- Turned by hand, this part drives a valve's stem up and down; it does not move along itself.
- Datum: floor of the bore it stands in, heights upward. The bore is 18.4 mm wide.
- Stem: stainless, M14 × 1.5 left-hand, with a 1 mm chamfer. Its top is at 14.5 mm when shut and 26.5 mm when open. It cannot turn.
- A hardened washer, 13.2 mm inside and 18 mm outside, lies above, its underside at 31 mm with 0.3 mm end play.
- The way out is a 13 mm hole, up to 52.5 mm.
- A cap with a hexagonal hole, 11 mm across flats, sits on top from 53 to 64 mm.
- Loads when shutting: 20 N·m from the cap, 7.9 kN upward against the washer.
- Greased, in air; bakes at 200 °C, regreased afterwards. 1,000 a year.

A loaded thread on a stainless stem would seize if both sides were stainless, above all after bakes. Aluminium bronze runs on it without galling and is strong enough.

The body is 18.2 mm across and 31 mm high. Its thread is 23.5 mm long, followed by a 4 mm relief of 14.3 mm, where the tool runs out and the open stem's tip finds room, 1 mm short of the end. With the valve shut, 13.5 mm of full thread is engaged, nine turns.

The thrust passes up the wall round the relief: 7,900 N / 99.6 mm² = 79 MPa. The shoulder presses on the washer at 67 MPa.

A 12.9 mm shank goes out through the 13 mm hole. Its end is milled to a hexagon of 10.85 mm across flats, 10.5 mm high, just short of the cap's top. Taken as a round bar of that width, it twists at 80 MPa under 20 N·m.

The model, in OpenSCAD:

```openscad
// Drive nut. Heights count from the valve's inlet face;
// the floor of the bore it stands in, the brief's datum, lies at DRIVE_Z.

$fn = 96;

TOP_Z = 130.5;
LEAD_D = 14;
RELIEF_L = 4;
DRIVE_D = 18.2;
DRIVE_Z = 88;
DRIVE_L = 31;
DRIVE_DEPTH = 27.5;
SHANK_D = 12.9;
SHANK_AF = 10.85;
GLAND_H = 10;
CAP_H = 11;
CAP_GAP = 0.5;
CAP_Z = TOP_Z + GLAND_H + CAP_GAP;
eps = 0.01;

module shaft(d, z0, z1) {
    translate([0, 0, min(z0, z1)])
        cylinder(d = d, h = abs(z1 - z0));
}

module hexagon(across, z0, z1) {
    translate([0, 0, z0])
        cylinder(r = across / 2 / cos(30), h = z1 - z0, $fn = 6);
}

floor_z = DRIVE_Z + DRIVE_DEPTH;

difference() {
    union() {
        shaft(DRIVE_D, DRIVE_Z, DRIVE_Z + DRIVE_L);
        shaft(SHANK_D, DRIVE_Z, CAP_Z);
        hexagon(SHANK_AF, CAP_Z - eps, CAP_Z + CAP_H - 0.5);
    }
    shaft(LEAD_D, DRIVE_Z - eps, floor_z);
    shaft(LEAD_D + 0.3, floor_z - RELIEF_L, floor_z);
}
```
